One end of an oval air cylinder is open for assembly and has to be closed, flush with the housing. The closure is also the piston's end stop. Datum: the stop face on the cylinder's axis, with depth measured outward.

- Seat in the housing: oval, 26.6 × 14.6 mm, from 0.9 mm inside the datum to depth 3.0. Over the last 0.5 mm its mouth widens by 0.3 mm a side, to let the seal in.
- Air passage: 1.5 mm bore, parallel to the long axis and 4.3 mm to one side of it, centred 0.5 mm inside the datum, so that it reaches depth 0.25. It must stay open, and the seal must lie outward of it.
- Recess: depth 3.0 to 5.2, following the oval at 27.6 × 15.6 mm, with an ear 8 mm wide at each end of the long axis, reaching 20 mm from the middle. The ears' corners have a radius of 3.5 mm; flanks at 45°, blended with a radius of 4 mm, join them to the oval.
- Two M3 threads in the recess floor, 16 mm either side of the middle on the long axis.
- Nothing may stand out of the recess.
- Pressure 8 bar; the piston arrives with up to 257 N.
- Stock O-ring of 1 mm cord, removable for service.
- Dry indoor air, 5 to 60 °C.
- Yearly need: 1,000.

Pressure on the oval seat pushes with 343 mm² × 0.8 MPa = 274 N, or 137 N a screw, which is light work for M3. Aluminium 6061-T6 is strong enough, and anodising protects it.

The plug is 26.5 × 14.5 mm and 3 mm long, 0.05 mm a side inside its seat to leave room for both coats. Its seal groove starts 0.8 mm from the stop face and is 1.3 mm wide. The 0.8 mm gland squeezes the cord by 20%. A 0.3 mm chamfer leads the plug in.

The flange fills the recess's 2.2 mm depth with 0.15 mm of room round its edge, so the plug does the locating. Countersunk seats in the ears put the screw heads 0.1 mm below the surface.

A plain outer face would leave nothing to pull the cap out by: it lies flush, the gap round it is only 0.15 mm, and the seal holds the plug. So the middle of the outer face has an M3 thread, 3 mm deep and drilled to 4 mm of the 5.2 mm there, and a screw can draw the cap for service. Under the drill's point 0.7 mm of metal remains, which keeps the cylinder shut.

Plug, groove and flange are milled in one set-up, which keeps them concentric. The outer face, the screw seats and the pulling thread follow in a second.

The model, in CadQuery:

```python
"""End cap. Along z, from the face that the piston stops on."""

import math
import cadquery as cq

LEAD_IN = 0.3
BODY_W = 43
CHAMBER_W = 26
CHAMBER_H = 14
CAP_X = 16.3
SCREW_HOLE = 3.4
CAP_PLAY, FLANGE_PLAY = 0.05, 0.15  # a side: room for the coats of plug and seat, and round the flange
FLANGE, FLANGE_T = 0.8, 2.2  # the flange's recess: beyond the chamber's wall, and deep
EAR_W, EAR_CORNER, EAR_BLEND, EAR_SLOPE = 8, 3.5, 4, 45
CAP_SCREW_Y, CAP_SCREW_SUNK = 16, 0.1
CAP_LAND, CAP_GROOVE_W, CAP_GLAND = 0.8, 1.3, 0.8  # the seal is squeezed 20%
CAP_HEAD_D = 6.72
PULL_M, PULL_DEPTH = 3, 3  # blind thread by which a screw draws the cap for service
PULL_DRILL_D, PULL_DRILL_DEPTH, DRILL_POINT = 2.5, 4, 140
THREAD_MOUTH = 0.15  # countersink beyond a thread's major diameter
FLANGE_X = BODY_W / 2 - FLANGE_T
PLUG_L, CAP_T = FLANGE_X - CAP_X, BODY_W / 2 - CAP_X
SIDES = (-1, 1)


def oval(beyond):
    """Width and height of an outline that lies so far outside the chamber's wall."""
    return CHAMBER_W + 2 * beyond, CHAMBER_H + 2 * beyond


def flange_outline(inside):
    """Corners (x, y, radius), clockwise, of an outline that lies so far inside the cap's recess."""
    rim, ear, slope = CHAMBER_H / 2 + FLANGE - inside, EAR_W / 2 - inside, math.radians(EAR_SLOPE)
    shoulder = (CHAMBER_W - CHAMBER_H) / 2 + rim * math.tan(slope / 2)
    quarter = [(shoulder, rim, rim), (shoulder + (rim - ear) / math.tan(slope), ear, EAR_BLEND + inside), (CAP_SCREW_Y + ear, ear, EAR_CORNER - inside)]
    half = quarter + [(x, -y, radius) for x, y, radius in reversed(quarter)]
    return [(-shoulder, rim, rim), *half, *[(-x, -y, radius) for x, y, radius in half[:-1]]]


def flange_sketch(inside):
    outline = flange_outline(inside)[::-1]
    points = [(x, y) for x, y, _ in outline]
    sketch = cq.Sketch().polygon([*points, points[0]])
    for x, y, radius in outline:
        sketch = sketch.reset().vertices(cq.selectors.NearestToPointSelector((x, y, 0))).fillet(radius)
    return sketch.reset()


cap = (
    cq.Workplane("XY")
    .slot2D(*oval(LEAD_IN - CAP_PLAY))
    .extrude(PLUG_L)
    .faces("<Z")
    .edges()
    .chamfer(LEAD_IN)
)

# seal groove
groove = (
    cq.Workplane("XY", origin=(0, 0, CAP_LAND))
    .slot2D(*oval(LEAD_IN))
    .slot2D(*oval(LEAD_IN - CAP_GLAND))
    .extrude(CAP_GROOVE_W)
)
cap = cap.cut(groove)

# flange and seats of the screws
flange = cq.Workplane("XY", origin=(0, 0, PLUG_L)).placeSketch(flange_sketch(FLANGE_PLAY)).extrude(FLANGE_T)
cap = (
    cap.union(flange)
    .copyWorkplane(cq.Workplane("XY", origin=(0, 0, CAP_T)))
    .pushPoints([(side * CAP_SCREW_Y, 0) for side in SIDES])
    .cskHole(SCREW_HOLE, CAP_HEAD_D + 2 * CAP_SCREW_SUNK, 90)
)

# pulling thread, with the drilled hole under it
thread, drill = PULL_M / 2, PULL_DRILL_D / 2
tip = PULL_DRILL_DEPTH + drill / math.tan(math.radians(DRILL_POINT / 2))
pull = (
    cq.Workplane("XZ", origin=(0, 0, CAP_T))
    .polyline([(0, 0), (0, -tip), (drill, -PULL_DRILL_DEPTH), (drill, -PULL_DEPTH), (thread, -PULL_DEPTH), (thread, -THREAD_MOUTH), (thread + THREAD_MOUTH, 0)])
    .close()
    .revolve(360, (0, 0, 0), (0, 1, 0))
)

result = cap.cut(pull)
```
